A slotted optical switch on the side of a slotted rail tells an indoor robot's controller where a slider is, and this part, one a year, sets the switch at the right distance from the rail. The slider's 2 mm vane passes 14 mm out from the rail's side face, while the switch's 5 mm slot is centred 7 mm from the back of its flange, which measures 26 x 7 mm and has two M3 screw holes 19 mm apart. The rail's face is 20 mm high, with a 6.2 mm slot along its middle that takes the screws' nuts; the only load is the clamping of those screws.

The vane's distance less the switch's own 7 mm leaves 7 mm to fill, and that sets the thickness. The vane then has 1.5 mm of air on each side in the slot. The block is 28 x 14 mm, so it backs the whole flange and bears on about 3.9 mm of the rail above and below its slot. Two 3.4 mm holes, 19 mm apart, let the switch's own screws pass through to the nuts.

For a single plain block, PETG printed flat is enough. Eight perimeters make it solid round the holes, where the screws squeeze it.

CAD program (build123d, mm):

```python
"""Home switch spacer."""

from build123d import *

CLEAR = {2.2: 2.4, 2.5: 2.9, 2.9: 3.3, 3: 3.4, 3.5: 3.9, 4: 4.5, 5: 5.5}  # clearance hole by screw size
HOME_HOLES = 19
HOME_SPACER = (28, 14, 7)

with BuildPart() as spacer:
    with BuildSketch():
        RectangleRounded(*HOME_SPACER[:2], 3)
        with GridLocations(HOME_HOLES, 0, 2, 1):
            Circle(CLEAR[3] / 2, mode=Mode.SUBTRACT)
    extrude(amount=HOME_SPACER[2])

result = spacer.part
```
